Job: a flat spring that carries and guides the moving top of a vibratory feeder, with no other bearing. Two per drive, so 3,000 a year.

Measured along the spring from its bottom screw row, it is clamped at 0 (fixed base), 27 mm (counter mass) and 79 mm (moving top). Every row has two M5 screws 19 mm apart and clamps 36 mm wide and 14 mm high. The top swings 0.25 mm each way, square to the spring, 100 times a second and day and night; the middle row moves about 0.025 mm. If badly tuned, the top can reach 0.92 mm. Between the middle and top rows I need about 300 N/mm. Side walls stand 47 mm apart. Dry air, no oil.

Some three billion bends a year call for low stress and no fretting under the clamps, so I choose G10 glass-epoxy over spring steel. The leaf is 93 x 36 x 3 mm, as wide as its clamps.

Between clamps the upper span is 79 - 27 - 14 = 38 mm free. With E about 18 GPa its stiffness is 18,000 x 36 x 3³/38³ = 319 N/mm; the clamps' give brings that nearer 300. At 0.25 mm the bending stress is 3 x 18,000 x 3 x 0.25/38² = 28 MPa. The lower span, 13 mm free, sees 24 MPa. At the 0.92 mm extreme the upper span reaches about 100 MPa, which is for mishaps and not for running.

It is routed from sheet, with drilled 5.5 mm holes and 2 mm corner radii. The edges run straight between the rows, because a notch there would start a crack.

The model, in FreeCAD:

```python
"""Main leaf spring."""

import FreeCAD as App
import Part
from FreeCAD import Vector

CLEAR = 5.5  # ISO 273, for M5
ROWS = (0, 27, 79)  # base, beam and top plate, along the leaf
LEAF_W, LEAF_T, LEAF_PITCH = 36, 3, 19
CLAMP_H = 14
CLAMP_R = 2
rows = ROWS
thickness = LEAF_T
width = LEAF_W
pitch = LEAF_PITCH

flat = Part.makeBox(
    width,
    rows[-1] - rows[0] + CLAMP_H,
    thickness,
    Vector(-width / 2, rows[0] - CLAMP_H / 2, 0),
)
corners = [e for e in flat.Edges if e.BoundBox.ZLength > thickness / 2]
flat = flat.makeFillet(CLAMP_R, corners)

holes = [
    Part.makeCylinder(CLEAR / 2, thickness, Vector(x, y, 0))
    for y in rows
    for x in (-pitch / 2, pitch / 2)
]
flat = flat.cut(holes)

result = flat
Part.show(result)
```
